Design the soft face that closes a faucet's opening during a leak test. A steel foot of 44 mm diameter presses it with 1,178 N onto a plated mouth up to 35 mm across, which holds air at 0.8 MPa and may stand 2 mm off centre. The foot has a cup 38 mm wide and 4 mm deep, with a groove at the bottom that is 39 mm wide and 1.5 mm high. The plating must not be marked, the test goes on under water, and an operator should change the face by hand, without tools or glue. One machine uses nine, so 270 are needed a year.

The air lifts with 0.8 × π/4 × 35² = 770 N, so about 400 N remains to seal. That needs a face that follows the mouth but doesn't flow away under 1,178 N: nitrile rubber of 90 Shore A, which also stands water.

The shank is 38 mm in diameter and 4 mm deep, to fill the cup. A bead at its end, 0.5 mm proud all round and 1.5 mm high, snaps into the groove and holds without glue. Above the rim stands a head 4 mm thick and 43 mm wide, with a 1.5 mm chamfer. Its flat face is 40 mm across, 2.5 mm more than the mouth on each side, which covers the 2 mm offset.

The full 8 mm of rubber is squeezed by about 1 mm, an estimate to be tested. The bead is small enough for the soft part to spring out of a simple press mould.

The model, in CadQuery:

```python
"""Pad. 90 Shore A; 1178 N on a 35 mm mouth squeezes it by about 1 mm, 13%."""

import cadquery as cq

EDGE_BREAK = 0.5
PRESS_FOOT_D = 44
PAD_T = 4
CUP_WALL, CUP_DEPTH, BEAD, BEAD_W = 3, 4, 0.5, 1.5  # each seal snaps into a cup with a groove
SEAL_LEAD = 1.5  # chamfer round the face


def turned(points):
    """A solid of revolution about z through (diameter, z)."""
    return cq.Workplane("XZ").polyline([(d / 2, z) for d, z in points]).close().revolve(360, (0, 0), (0, 1))


def seal_profile(d, t, face, lead):
    """From the bead round to the face, for the cup of a foot of diameter d, whose rim is z = 0. The seal is pushed in and prised out by hand."""
    shank, head, bead = d - 2 * CUP_WALL, d - 2 * EDGE_BREAK, BEAD_W - CUP_DEPTH
    return [(shank, -CUP_DEPTH), (shank + 2 * BEAD, BEAD - CUP_DEPTH), (shank + 2 * BEAD, bead), (shank, bead), (shank, 0), (head, 0), (head, t - lead), (face, t)]


d = PRESS_FOOT_D
t = PAD_T

result = turned([(0, -CUP_DEPTH), *seal_profile(d, t, d - 2 * (EDGE_BREAK + SEAL_LEAD), SEAL_LEAD), (0, t)])
```
